An underwater gripper's base is two plastic blocks clamped on a circuit board, and each block has shallow recesses facing the board. This part fills one recess, so that silt can't get in. At two of the recesses it must also hold back liquid potting resin until it sets. Measured from its one closed wall, the recess runs 11 mm to the open end of the base. It is 24.9 mm long, from a finger's pocket to the side of the base, and 1.5 mm deep once the board closes it. At the two recesses that meet resin, the duct for the leads breaks through the closed wall over the 12.1 mm nearest the side of the base, and takes away up to 1.8 mm of the recess's floor there. A 3 mm pin stands in it, 4.5 mm from the closed wall and 9.4 mm from the pocket. There are eight recesses, some mirrored, so 160 parts are needed a year. They sit in sea water at 5 to 25 °C.

A gap closed by clamping wants something that gives easily and doesn't soak up water, so I use closed-cell EPDM foam. It is 2.4 mm thick and is squeezed to 1.5 mm, by three eighths, which takes up the tolerances of the block and the board.

The outline is 10.7 x 24.6 mm, 0.15 mm short of the recess at each edge, so the part drops in without buckling. A 3.2 mm hole passes the pin, which also keeps the packing in place while the base is closed.

The hole is off centre both ways, but the part is flat and the same on both faces. Turned over, it fits the mirrored recesses, so one shape serves all eight places. Laser cutting from sheet needs no tool, which suits 160 a year.

The model, in FreeCAD:

```python
"""Packing."""

import FreeCAD as App
import Part
from FreeCAD import Vector

ROOT_BLOCK_W = 18
BASE_L = 72
BASE_W = 68
RECESS_L = 11
PACKING_T, PACKING_PLAY = 2.4, 0.3  # closed-cell EPDM sponge, squeezed by three eighths
ROOT_PLAY = 0.1
DOWEL_X = 29.5
DOWEL_Y = 18.5
DOWEL_CLEAR = 3.2
POCKET_W = ROOT_BLOCK_W + 2 * ROOT_PLAY


def make_packing():
    """It fills a recess beside the root block, over or under the board. Its origin is its dowel."""
    length = RECESS_L - PACKING_PLAY
    width = (BASE_W - POCKET_W) / 2 - PACKING_PLAY
    x = (BASE_L - RECESS_L) / 2 - DOWEL_X
    y = (BASE_W + POCKET_W) / 4 - DOWEL_Y
    packing = Part.makeBox(length, width, PACKING_T, Vector(x - length / 2, y - width / 2, 0))
    return packing.cut(Part.makeCylinder(DOWEL_CLEAR / 2, PACKING_T))


result = make_packing()
Part.show(result)
```
